We need the front end shield of a servo motor, 5,000 a year. It bolts the motor to its machine and holds the front bearing and shaft seal.

Datum: mounting face and shaft axis; angles run anticlockwise from horizontal, seen from the machine.
- Machine: 130 mm square face, pilot 110 h7 x 5 high, four M8 screws on a 145 circle at 45°. Outside the pilot, nothing stands proud.
- Housing: front face 16 behind, bore 123 H7, M5 threads on a 139 circle at 32°, 122°, 212° and 302°. It is 130 over the flats, its corners cut back to a 131 circle.
- Bearing 25 x 52 x 15: from 6 to 21 behind, held both ways.
- Seal 24 x 40 x 7: from 4.5 ahead to 2.5 behind.
- Windings start 23 behind, outside radius 37; the rotor starts 28 behind.

Loads: 900 N across the bearing, 350 N outward, 34.5 Nm. Coolant splashes the housing joint.

Die-cast A380 suits a ribbed shape at 5,000 a year; turning then gives the pilot, spigot, bearing and seal seats their fits.

The plate is 12 mm thick, with a 4 mm neck in the housing's outline. Solid, it would cast badly, so a moat 8.5 deep round the pilot, a 3 mm dish in it and pockets behind leave webs of about 2.5 to 3.5 mm. Eight ribs carry the bearing boss.

The bearing bore is 0.02 under 52. A shoulder stops the bearing in front, and a groove 55 across takes a retaining ring behind. The boss ends 26 behind the face, 2 mm short of the rotor.

A 5 mm spigot, 0.04 under the housing's bore, centres the joint and carries an O-ring groove. M5 cap screws sit in open notches 8 deep: with its washer a head is 6.2 high, so it stays 1.8 below the mounting face, with 8 mm of metal under it.

The model, in build123d:

```python
"""Front flange; z = 0 is the mounting face, +Z points to the machine and +Y up."""

import functools
import math
from build123d import *

FRAME = 130
FLANGE_T = 12
NECK_T = 4
HOUSING_AT = -FLANGE_T - NECK_T
SHOULDERS = 86  # over the lands beside the corner recesses
BARREL_D = 131  # floor of the grooves and of the corner recesses
GROOVES = [(17, 19.5), (22, 25), (27.5, 32.5)]  # from the middle of a side
RIB_R, RECESS_R = 0.5, 3
BODY_SCREW_PCD = 139
BODY_SCREW_ANGLE = 32
NOTCH_W, NOTCH_DEPTH = 13, 8
PILOT_D, PILOT_PLAY, PILOT_H, MOUNT_PCD, MOUNT_HOLE, FLANGE_CORNER_D = 110, 0.02, 5, 145, 9, 165
STOCK = 0.6  # on faces that are machined
DRAFT = 1.5
DRAFT_CORE = 2
DRAFT_SHORT = 2.5
DRAFT_POCKET = 3.5
CAST_R, POCKET_R = 1.2, 2.5
LEAD_IN = 0.5
SPIGOT_H, SPIGOT_WALL, SPIGOT_PLAY = 5, 3.5, 0.04
GLAND_DEPTH = 1.15
GLAND_W = 2
GLAND_FROM = 0.6
FRONT_BORE = 123
CLEAR = {2.5: 2.9, 3: 3.4, 4: 4.5, 5: 5.5}
FRONT_BEARING, FRONT_BEARING_AT = (25, 52, 15), -6  # 6205, located
SEAL, SEAL_AT = (24, 40, 7), 4.5
SEAT_FIT = 0.02
SEAL_STOP_BORE, SEAL_STOP_T, BEARING_RELIEF_D = 36, 1.5, 46
BOSS_D, BOSS_END = 61, -26
BORE_RING = (55, 2, 2.15)  # DIN 472 52: groove diameter, ring, groove width
FLANGE_RIBS = 8
RIB_T = 2.5
WEB, FLANGE_RIB_TOP = 3.5, -15
MOAT_D, MOAT_DEPTH, CORNER_PAD, DISH, DISH_DEPTH = 121, 8.5, (47, 27.5), (45.5, 101), 3  # reliefs round and in the pilot
PLATE_BOSS_LEN = 6.5
BRAKE_PCD = 57
ON_FLOOR = (Align.CENTER, Align.CENTER, Align.MIN)
HANGING = (Align.CENTER, Align.CENTER, Align.MAX)


def polar(radius, angle):
    return radius * math.cos(math.radians(angle)), radius * math.sin(math.radians(angle))


def circle_of(pcd, count, first=0):
    return [polar(pcd / 2, first + k * 360 / count) for k in range(count)]


MOUNT_HOLES = circle_of(MOUNT_PCD, 4, 45)
BODY_SCREWS = circle_of(BODY_SCREW_PCD, 4, BODY_SCREW_ANGLE)


def half_section(points):
    """A section to revolve about Z, through (radius, z) or (radius, z, corner radius)."""
    with BuildSketch() as section:
        Polygon(*[p[:2] for p in points], align=None)
        for r, z, radius in [p for p in points if len(p) == 3]:
            fillet(section.vertices().sort_by_distance((r, z, 0))[0], radius)
    return Plane.XZ * section.sketch


def drafted(outline, height, angle, end_radius=0):
    """An outline on z = 0 drawn up or down, narrowing by the draft angle."""
    with BuildPart() as prism:
        extrude(outline, abs(height), dir=(0, 0, height))
        draft([f for f in prism.faces() if abs(f.normal_at().Z) < 0.5], Plane((0, 0, 0), z_dir=(0, 0, height)), angle)
        if end_radius:
            fillet(prism.edges().group_by(Axis.Z)[-1 if height > 0 else 0], end_radius)
    return prism.part


def spigot(bore, root, way, groove=True):
    """Outline of a spigot for that bore, from its root to its tip, with the O-ring's groove."""
    r, floor = (bore - SPIGOT_PLAY) / 2, bore / 2 - GLAND_DEPTH
    gland = [(r, GLAND_FROM), (floor, GLAND_FROM), (floor, GLAND_FROM + GLAND_W), (r, GLAND_FROM + GLAND_W)] if groove else []
    return [(radius, root + way * along) for radius, along in [(r, 0), *gland, (r, SPIGOT_H - LEAD_IN), (r - LEAD_IN, SPIGOT_H)]]


def field(inner_d, outer_d, ribs, rib_t=RIB_T, boss_d=0):
    """The field of a ring between the rib along +X and the next one."""
    with BuildSketch() as sector:
        Polygon((0, 0), (outer_d, 0), polar(outer_d, 360 / ribs), align=None)
        Circle(outer_d / 2, mode=Mode.INTERSECT)
        Circle(inner_d / 2, mode=Mode.SUBTRACT)
        with PolarLocations(outer_d / 2, ribs):
            Rectangle(outer_d, rib_t, mode=Mode.SUBTRACT)
        if boss_d:
            with PolarLocations((BRAKE_PCD + PLATE_BOSS_LEN) / 2, ribs):
                SlotCenterToCenter(PLATE_BOSS_LEN, boss_d, mode=Mode.SUBTRACT)
        fillet(sector.vertices(), POCKET_R)
    return sector.sketch


@functools.cache
def ribbed_outline():
    """The section that housing and flange neck share."""
    with BuildSketch() as outline:
        Rectangle(FRAME, SHOULDERS)
        Rectangle(SHOULDERS, FRAME)
        for side in (0, 90, 180, 270):
            for near, far in GROOVES[1:] if side == 90 else GROOVES:  # the housing has a wider plain band on top
                with Locations(Rot(Z=side) * Pos(FRAME / 2, 0)), GridLocations(1, near + far, 1, 2):
                    Rectangle(24, far - near, mode=Mode.SUBTRACT)
        Circle(BARREL_D / 2)
        Rectangle(FRAME, FRAME, mode=Mode.INTERSECT)
        fillet([v for v in outline.vertices() if min(abs(v.X), abs(v.Y)) > SHOULDERS / 2 - 1 and max(abs(v.X), abs(v.Y)) < FRAME / 2 - 1], RECESS_R)
        fillet([v for v in outline.vertices() if max(abs(v.X), abs(v.Y)) > FRAME / 2 - 0.01 or min(abs(v.X), abs(v.Y)) < GROOVES[-1][1] + 0.01], RIB_R)
    return outline.sketch


def moat_outline():
    """The cored relief between the pilot and the rim and corner pads of the mounting face"""
    with BuildSketch() as corner_pad:
        with Locations((CORNER_PAD[0], CORNER_PAD[1])):
            Rectangle(FRAME / 2, FRAME / 2, align=(Align.MIN, Align.MIN))
        with Locations(MOUNT_HOLES[0]):
            Circle(MOUNT_HOLE / 2 + 3)
    with BuildSketch() as moat:
        Rectangle(FRAME - 2 * WEB, FRAME - 2 * WEB)
        with PolarLocations(0, 4):
            add(corner_pad.sketch, mode=Mode.SUBTRACT)
        Circle(MOAT_D / 2)
        fillet(moat.vertices(), 2)
        Circle(PILOT_D / 2 + STOCK + 0.1, mode=Mode.SUBTRACT)
    return moat.sketch


def flange_casting():
    """The front flange as it leaves the die, with a gate diaphragm in its bore; z = 0 is the mounting face."""
    rim, wall, tip = FRONT_BORE / 2 + STOCK, FRONT_BORE / 2 - SPIGOT_WALL, HOUSING_AT - SPIGOT_H - STOCK
    pilot, top, end = PILOT_D / 2 + STOCK, PILOT_H + STOCK, BOSS_END - STOCK
    seat, seal, seal_floor = FRONT_BEARING[1] / 2 - STOCK, SEAL[1] / 2 - STOCK, SEAL_AT - SEAL[2] + STOCK
    neck, relief, dish, under_moat = HOUSING_AT - STOCK, BEARING_RELIEF_D / 2 - STOCK, PILOT_H - DISH_DEPTH, -MOAT_DEPTH - RIB_T
    with BuildSketch() as plate:
        Rectangle(FRAME, FRAME)
        Circle(FLANGE_CORNER_D / 2, mode=Mode.INTERSECT)
    with BuildSketch() as notch:
        with Locations((BODY_SCREWS[0][0] + NOTCH_W / 2, BODY_SCREWS[0][1])):
            SlotCenterToCenter(NOTCH_W, NOTCH_W)
    with BuildPart() as casting:
        with Locations((0, 0, -FLANGE_T)):
            add(drafted(plate.sketch, FLANGE_T + STOCK, DRAFT))
            add(drafted(ribbed_outline(), -NECK_T - STOCK, DRAFT_SHORT))
        revolve(half_section([(0, top), (pilot - 0.2, top), (pilot + 0.1, STOCK), (pilot + 0.1, -FLANGE_T + 1), (rim + 2, -FLANGE_T + 1), (rim + 2, neck), (rim + 0.1, neck, CAST_R), (rim - 0.2, tip),
                              (BOSS_D / 2 + 1, tip), (BOSS_D / 2 + 0.5, end), (0, end)]), Axis.Z)
        # Open notches for the heads of the body screws, and the cored mounting holes
        with Locations((0, 0, -NOTCH_DEPTH)), PolarLocations(0, 4):
            add(drafted(notch.sketch, NOTCH_DEPTH + 1, -DRAFT_POCKET), mode=Mode.SUBTRACT)
        with Locations((0, 0, -FLANGE_T)), Locations(*MOUNT_HOLES):
            Cone(MOUNT_HOLE / 2 - 0.2, MOUNT_HOLE / 2 + 0.4, FLANGE_T + STOCK, align=ON_FLOOR, mode=Mode.SUBTRACT)
        # Pockets between radial ribs round the bearing boss
        revolve(half_section([(BOSS_D / 2 + 1, end), (BOSS_D / 2 + 4, FLANGE_RIB_TOP, 2), (wall - 3.5, FLANGE_RIB_TOP, 2), (wall + 0.5, end)]), Axis.Z, mode=Mode.SUBTRACT)
        with Locations((0, 0, end)), PolarLocations(0, FLANGE_RIBS):
            add(drafted(field(BOSS_D - 1, 2 * wall + 0.5, FLANGE_RIBS, RIB_T - 1), under_moat - end, DRAFT_CORE, CAST_R), mode=Mode.SUBTRACT)
        with Locations((0, 0, under_moat - 2)), PolarLocations(0, FLANGE_RIBS):
            add(drafted(field(BOSS_D + 0.2, PILOT_D - WEB, FLANGE_RIBS, RIB_T + 0.2), dish - WEB - under_moat + 2, DRAFT_POCKET, CAST_R), mode=Mode.SUBTRACT)
        # A moat round the pilot and a dish in it keep the walls even
        with Locations((0, 0, STOCK)):
            add(drafted(moat_outline(), -MOAT_DEPTH - STOCK, DRAFT_POCKET, CAST_R), mode=Mode.SUBTRACT)
        revolve(half_section([(DISH[0] / 2, top), (DISH[0] / 2 + 1, dish, CAST_R), (DISH[1] / 2 - 1, dish, CAST_R), (DISH[1] / 2, top)]), Axis.Z, mode=Mode.SUBTRACT)
        # Cored seats of bearing and seal
        revolve(half_section([(0, end), (seat + 0.3, end), (seat - 0.4, FRONT_BEARING_AT - STOCK, 1), (relief, FRONT_BEARING_AT - STOCK),
                              (relief - 0.2, seal_floor - WEB + 0.8, 1), (0, seal_floor - WEB + 0.8)]), Axis.Z, mode=Mode.SUBTRACT)
        revolve(half_section([(0, top), (seal + 0.3, top), (seal - 0.2, seal_floor, 1), (0, seal_floor)]), Axis.Z, mode=Mode.SUBTRACT)
    return casting.part


def flange_pilot():
    r = (PILOT_D - PILOT_PLAY) / 2
    return [(r - LEAD_IN, PILOT_H), (r, PILOT_H - LEAD_IN), (r, 0)]


def seal_bore():
    r, floor = SEAL[1] / 2, SEAL_AT - SEAL[2]
    return [(r + LEAD_IN, PILOT_H), (r, PILOT_H - LEAD_IN), (r, floor), (SEAL_STOP_BORE / 2, floor), (SEAL_STOP_BORE / 2, floor - SEAL_STOP_T)]


def front_bearing_bore():
    r, step = (FRONT_BEARING[1] - SEAT_FIT) / 2, SEAL_AT - SEAL[2] - SEAL_STOP_T
    return [(r + LEAD_IN, BOSS_END), (r, BOSS_END + LEAD_IN), (r, FRONT_BEARING_AT), (BEARING_RELIEF_D / 2, FRONT_BEARING_AT), (BEARING_RELIEF_D / 2, step)]


tip = HOUSING_AT - SPIGOT_H
with BuildPart() as flange:
    add(flange_casting())
    # Pilot and mounting face
    revolve(half_section([(0, PILOT_H), *flange_pilot(), (FRAME, 0), (FRAME, PILOT_H + 2), (0, PILOT_H + 2)]), Axis.Z, mode=Mode.SUBTRACT)
    # Housing face, spigot and end of the boss
    revolve(half_section([(FRAME, HOUSING_AT), *spigot(FRONT_BORE, HOUSING_AT, -1), (BOSS_D / 2 + 9, tip), (BOSS_D / 2 + 9, BOSS_END), (0, BOSS_END), (0, BOSS_END - 2), (FRAME, BOSS_END - 2)]), Axis.Z, mode=Mode.SUBTRACT)
    # Seats of seal and bearing, and the groove of the retaining ring
    revolve(half_section([(0, PILOT_H), *seal_bore(), *front_bearing_bore()[::-1], (0, BOSS_END)]), Axis.Z, mode=Mode.SUBTRACT)
    with Locations((0, 0, FRONT_BEARING_AT - FRONT_BEARING[2])):
        Cylinder(BORE_RING[0] / 2, BORE_RING[2], align=HANGING, mode=Mode.SUBTRACT)
    with Locations(*MOUNT_HOLES):
        Hole(MOUNT_HOLE / 2)
    with Locations(*BODY_SCREWS):
        Hole(CLEAR[5] / 2)

result = flange.part
```
